We need the cover that closes the underside of a micro servo, keeps its motor from dropping and holds its lead. Take the centre of the base as datum, Z up, in mm.

The case above meets it at Z 3.5, measures 23 × 12 and has rebates 0.7 deep along the inner half of its walls. The motor's rear face is at Z 1.5, centred on X −5.7, 8 long in X and 10 wide; a 3.4 bush stands 0.6 below it. Four 1.2 screws come up from below at X ±10, Y ±4.5. Their heads, 2.2 across and 0.55 high, may not stand below the base.

Five 0.7 wires leave side by side at the +X end, through a notch in the case 3.9 wide that reaches up to Z 4.8. A tug on them must not reach the solder. Dust and grit are normal. Yearly need: 100,000.

The cover is a shallow tray in glass-filled nylon, moulded with 0.8 mm walls and 1.5° of draft outside.

Each corner has a step 0.6 mm deep for a screw head, so the heads end 0.05 mm inside the base. A post stands over each step round its screw, and the tray's floor rises beside it to keep 0.8 mm of wall round the step.

Two small pads stand under the motor's rim at Y ±4.8, 0.15 mm below it. They never push the can up, but catch it if it works loose and leave the bush free. The bush ends only 0.1 mm above the level of the tray's floor, and would land there first, so the floor has a round recess under it, 4 mm across and 0.2 mm deep. That leaves 0.6 mm of floor, and the bush stays 0.15 mm clear when the rim rests on the pads.

Lips 0.6 mm high enter the case's rebates, locate the cover and make a step that coarse dirt must pass. At the lead a tongue fills the lower part of the notch. The bead along its top leaves 0.55 mm for the 0.7 mm wires, so it squeezes the insulation by a fifth and takes a light tug; a harder one must be tested.

CAD program (build123d, mm):

```python
"""Bottom cover."""

from build123d import *

CASE_LENGTH, CASE_WIDTH, CORNER_R = 23.0, 12.0, 0.7
LOWER_SEAM_Z = 3.5
SEAM_BREAK = 0.1
DRAFT, COVER_DRAFT = 0.5, 1.5
WALL = 0.8
INSIDE_R = 0.3
ROOM_CORNER_R = 0.5
LIP_WIDTH, LIP_HEIGHT, LIP_PLAY, LIP_END = 0.3, 0.6, 0.1, 0.5  # lips that enter the case's rebates
DECK_Z = 14.3  # top of the case's deck; the motor hangs under it
UNDER_DECK_Z = DECK_Z - WALL
OUTPUT_X, GEAR_CENTRES = 5.6, 5.6
MOTOR_CENTRES = 5.7
IDLER_X = OUTPUT_X - GEAR_CENTRES
MOTOR_X = IDLER_X - MOTOR_CENTRES
BAND_Z, BAND_STEP = 2.8, 0.05  # parting line; the band above it stands proud
STEP_SIZE, STEP_Z, STEP_R, STEP_EDGE_R = 3.1, 0.6, 1.4, 0.25  # corner steps for the screw heads
MOTOR_PAD_LENGTH, MOTOR_PAD_WIDTH = 1.6, 0.7
BUSH_RECESS_D, BUSH_RECESS_DEPTH = 4.0, 0.2  # in the floor, under the motor's rear bush
GRIP_R, GRIP_HEIGHT = 0.25, 0.15  # bead that bites into the wires' insulation
SCREW_X, SCREW_Y = 10.0, 4.5
SCREW_CLEAR_D = 1.3
POST_R = 1.5
END_PLAY = 0.15
MOTOR_D = 10.0
MOTOR_FLATS = 8.0
MOTOR_LENGTH = 12.0
MOTOR_PLAY = 0.1
MOTOR_Z = UNDER_DECK_Z - MOTOR_LENGTH
WIRE_PITCH = 0.75
WAYS = 5
NOTCH_WIDTH = WAYS * WIRE_PITCH + 0.15
ON_FLOOR = (Align.CENTER, Align.CENTER, Align.MIN)


def level(height):
    return Plane.XY.offset(height)


def edges_at(builder, height):
    """The edges of a part that lie flat at one height."""
    return builder.edges().filter_by(lambda e: abs(e.bounding_box().min.Z - height) < 1e-4 and e.bounding_box().size.Z < 1e-4)


def screw_places():
    return GridLocations(2 * SCREW_X, 2 * SCREW_Y, 2, 2)


def drafted(outline, height):
    """The room that a core of this outline leaves: it narrows upward, and its ceiling is rounded."""
    with BuildPart() as core:
        extrude(outline, amount=height)
        draft(core.faces().filter_by(Axis.Z, reverse=True), Plane.XY, DRAFT)
        fillet(edges_at(core, height), INSIDE_R)
    return core.part


def room_outline(length, width, post_r, post_x=SCREW_X, post_y=SCREW_Y):
    """The inside of the case's walls, less a post in each corner."""
    with BuildSketch() as room:
        Rectangle(length - 2 * WALL, width - 2 * WALL)
        with GridLocations(2 * (post_x - post_r) + width / 2, 2 * (post_y - post_r) + width / 2, 2, 2):
            RectangleRounded(width / 2, width / 2, post_r, mode=Mode.SUBTRACT)
        on_walls = room.vertices().filter_by(lambda v: abs(v.X) > length / 2 - WALL - 1e-4 or abs(v.Y) > width / 2 - WALL - 1e-4)
        fillet(on_walls, ROOM_CORNER_R)
    return room.sketch


def lip_outline(length, width, play=0.0):
    """The inner half of the four walls between the posts: a lip, or with play the rebate that takes it."""
    side, end = 2 * (SCREW_X - POST_R - LIP_END + play), 2 * (SCREW_Y - POST_R - LIP_END + play)
    with BuildSketch() as lips:
        with GridLocations(0, width - 2 * WALL + LIP_WIDTH, 1, 2):
            Rectangle(side, LIP_WIDTH + 2 * play)
        with GridLocations(length - 2 * WALL + LIP_WIDTH, 0, 2, 1):
            Rectangle(LIP_WIDTH + 2 * play, end)
    return lips.sketch


def motor_outline(play=0.0):
    with BuildSketch() as can:
        Circle((MOTOR_D + play) / 2)
        Rectangle(MOTOR_FLATS + play, 2 * MOTOR_D, mode=Mode.INTERSECT)
    return can.sketch


step_x, step_y = CASE_LENGTH / 2 - STEP_SIZE + STEP_R, CASE_WIDTH / 2 - STEP_SIZE + STEP_R
over_steps = drafted(room_outline(CASE_LENGTH, CASE_WIDTH, POST_R), LOWER_SEAM_Z - STEP_Z - WALL)
between_steps = drafted(room_outline(CASE_LENGTH, CASE_WIDTH, STEP_R + WALL, step_x, step_y), LOWER_SEAM_Z - WALL)
lips, pocket = lip_outline(CASE_LENGTH, CASE_WIDTH), motor_outline(3 * MOTOR_PLAY)
tongue_x, tongue_width, under_motor = CASE_LENGTH / 2 - (WALL + SEAM_BREAK) / 2, NOTCH_WIDTH - 2 * LIP_PLAY, MOTOR_Z - END_PLAY
with BuildPart() as cover:
    with BuildSketch(level(BAND_Z)):
        RectangleRounded(CASE_LENGTH, CASE_WIDTH, CORNER_R)
    extrude(amount=LOWER_SEAM_Z - BAND_Z)
    with BuildSketch(level(BAND_Z)):
        RectangleRounded(CASE_LENGTH - 2 * BAND_STEP, CASE_WIDTH - 2 * BAND_STEP, CORNER_R - BAND_STEP)
    extrude(amount=-BAND_Z, taper=COVER_DRAFT)
    chamfer(edges_at(cover, LOWER_SEAM_Z), SEAM_BREAK)
    # Corner steps
    with BuildSketch():
        with GridLocations(CASE_LENGTH, CASE_WIDTH, 2, 2):
            RectangleRounded(2 * STEP_SIZE, 2 * STEP_SIZE, STEP_R)
    extrude(amount=STEP_Z, mode=Mode.SUBTRACT)
    fillet(edges_at(cover, 0), STEP_EDGE_R)
    outer_rims = edges_at(cover, STEP_Z).filter_by(lambda e: abs(e.center().X) > CASE_LENGTH / 2 - CORNER_R or abs(e.center().Y) > CASE_WIDTH / 2 - CORNER_R)
    fillet(outer_rims, STEP_EDGE_R)
    # The tray follows the steps at an even wall
    with Locations(Location((0, 0, LOWER_SEAM_Z), (180, 0, 0))):
        add([over_steps, between_steps], mode=Mode.SUBTRACT)
    extrude(level(LOWER_SEAM_Z) * lips, amount=LIP_HEIGHT)
    # Tongue that closes the notch under the wires, with a bead that grips them
    with Locations((tongue_x, 0, LOWER_SEAM_Z)):
        Box(WALL - SEAM_BREAK, tongue_width, LIP_HEIGHT, align=ON_FLOOR)
    with Locations((tongue_x, 0, LOWER_SEAM_Z + LIP_HEIGHT + GRIP_HEIGHT - GRIP_R)):
        Cylinder(GRIP_R, tongue_width, rotation=(90, 0, 0))
    # Room for the motor's brush cap, and two pads under it
    extrude(Pos(MOTOR_X, 0, under_motor) * pocket, amount=LOWER_SEAM_Z - under_motor, mode=Mode.SUBTRACT)
    with BuildSketch(level(WALL)):
        with Locations((MOTOR_X, 0)), GridLocations(0, CASE_WIDTH - WALL - MOTOR_PAD_LENGTH, 1, 2):
            Rectangle(MOTOR_PAD_WIDTH, MOTOR_PAD_LENGTH)
    extrude(amount=under_motor - WALL)
    # Recess under the motor's rear bush, so that the rim lands on the pads first
    with Locations((MOTOR_X, 0, WALL)):
        Hole(BUSH_RECESS_D / 2, BUSH_RECESS_DEPTH)
    with screw_places():
        Hole(SCREW_CLEAR_D / 2)

result = cover.part
```
